- Three signal lamps on a toy quadcopter's board must be seen from outside, from the side and from below.
- Datum: the toy's centre axis, heights from the ground.
- The lamps shine upward from the board, whose top is at 20.4. They sit 15.8 mm from the centre, one at the tail and one 16.5° to each side of the nose.
- The wall round them has an inner radius of 17.65 and an outer one of 18.8. At each lamp it has a slit 4.8 mm wide, from height 21.5 to 22.3.
- Two tabs inside the wall, at the flanks, have their tops at 21.5.
- A dome closes down on the wall at 22.3 and leaves free room inside it.
- No load but handling; indoor and garden use.
- 200,000 sets of three lights a year, placed by hand.

Three loose lenses would mean three small pieces to place, so I join them by a ring, 35.1 mm across and 1 mm high. It rests on the two tabs and lies 0.1 mm inside the wall.

Over each lamp the ring widens into a prism with a 45° slope. Clear SAN has a refractive index of about 1.57, which reflects totally beyond about 40°, so the slope turns the light outward without a mirror coat. From there a tongue 4.6 mm wide fills the slit with 0.1 mm to spare on each side. It ends 0.2 mm outside the wall, and with that end left matt it can be seen from below too.

Injection moulding in a polished mould gives the clear faces. The underside is flat all over, so the mould parts there and everything else lifts straight out. The tongues stop at height 22.3, under the dome's rim, which keeps the guide in without a fastener.

The model, in build123d:

```python
"""Light guide. A prism's slope turns its lamp's light outward. The tongue's frosted end stands out of the wall and shines all round, downward too."""

import math
from build123d import *

PLAY = 0.1  # a side, between mouldings
RIM_R = 19
RIM_Z = 22.3
FRAME_IN = 17.65
EYE_ANGLE, EYE_W, EYE_H = 16.5, 4.8, 0.8  # lamp slits under the rim, each side of the nose
LAMPS = (270 - EYE_ANGLE, 270 + EYE_ANGLE, 90)  # the third is the tail's
GUIDE_R, GUIDE_IN, GUIDE_H = FRAME_IN - PLAY, 16.7, 1
GUIDE_Z = RIM_Z - EYE_H
LAMP_R, PRISM_RISE = 15.8, 0.8
ON_FLOOR = (Align.CENTER, Align.CENTER, Align.MIN)


def polar(r, angle, y=0):
    a = math.radians(angle)
    return (r * math.cos(a) - y * math.sin(a), r * math.sin(a) + y * math.cos(a))


def upright(points, angle=0, x=0):
    """An outline of (radius, height) in the upright plane at that angle, about the axis at x."""
    with BuildSketch(Plane((x, 0, 0), polar(1, angle) + (0,), polar(1, angle - 90) + (0,))) as outline:
        Polygon(*points, align=None)
    return outline.sketch


def band(r0, r1, z0, z1, angle=0):
    return upright([(r0, z0), (r1, z0), (r1, z1), (r0, z1)], angle)


top, back = GUIDE_Z + GUIDE_H, LAMP_R - PRISM_RISE / 2
with BuildPart() as guide:
    revolve(band(GUIDE_IN, GUIDE_R, GUIDE_Z, top), Axis.Z)
    for angle in LAMPS:
        extrude(upright([(back, GUIDE_Z), (RIM_R, GUIDE_Z), (RIM_R, RIM_Z), (GUIDE_R, RIM_Z), (GUIDE_IN + 0.3, top), (back + PRISM_RISE, top), (back, top - PRISM_RISE)], angle), EYE_W / 2 - PLAY, both=True)
    Cylinder(RIM_R, top, align=ON_FLOOR, mode=Mode.INTERSECT)

result = guide.part
```
